Two equal wheels on parallel axes 71 mm apart throw 40 mm, 2.7 g balls that pass midway between them, at up to 12 m/s from 8,000 rpm; this is the part of each wheel that touches the ball, and 40,000 are needed a year. It sits on a nylon hub 16.8 mm wide, whose rim tapers from 9.6 to 9.4 mm in radius. Nothing else in the wheels gives way, and the frame bears 20 N from each. On the motor side, measured from the wheel's middle plane, a plate stands at 12 mm and screw heads reach to 9.6 mm, between 5.7 and 11.3 mm from the axis.

The part has to be both grip and spring, so it is a thick sponge: moulded microcellular polyurethane, 8.5 mm deep. At 36 mm across, the rim runs at 15 m/s and the gap is 35 mm, so the ball presses each tyre in by 2.5 mm and stays gripped for 2√(38² − 35.5²) = 27 mm. If the squeeze averages 10 N at friction 0.5, the two tyres can do 2 × 0.5 × 10 × 0.027 = 0.27 J of work; 12 m/s needs 0.19 J.

It is glued on. At 8,000 rpm, sponge of 450 kg/m³ moving at 11.5 m/s is stretched by 0.06 MPa, a tenth of its 0.6 MPa modulus, and a loose tyre would lift off the hub.

The tread is 20 mm wide. Both sides are dished back to the hub's width inside 12 mm radius, since a flat side would rub the screw heads.

CAD program (FreeCAD, mm):

```python
"""Tyre. Sponge, 8.5 thick, glued onto its hub. It is the nip's spring: a ball presses it 2.5 in with 13 to 20 N over 27 mm, which passes the wheels' speed and spin
up to 12 m/s, and it is changed when 1 mm has worn off. Its sides are dished to clear the motor's screws."""

import FreeCAD as App
import Part
from FreeCAD import Vector

WHEEL_D = 36
WHEEL_W = 20
HUB_R = 9.5
HUB_W = 16.8


def turn(points):
    """Revolves an outline of (radius, height) about the Z axis."""
    outline = [Vector(r, 0, z) for r, z in points]
    half = Part.Face(Part.makePolygon(outline + outline[:1]))
    return half.revolve(Vector(0, 0, 0), Vector(0, 0, 1), 360)


def hub_rim():
    """The drafted face that the tyre is glued onto."""
    return [(HUB_R - 0.1, HUB_W / 2), (HUB_R + 0.1, -HUB_W / 2)]


side = [(WHEEL_D / 2, WHEEL_W / 2), (HUB_R + 5, WHEEL_W / 2), (HUB_R + 2.5, HUB_W / 2)]
tyre = turn([*side, *hub_rim(), *((r, -z) for r, z in side[::-1])])
rims = [e for e in tyre.Edges if isinstance(e.Curve, Part.Circle) and abs(e.Curve.Radius - WHEEL_D / 2) < 1e-6]
tyre = tyre.makeFillet(1, rims)

result = tyre
Part.show(result)
```
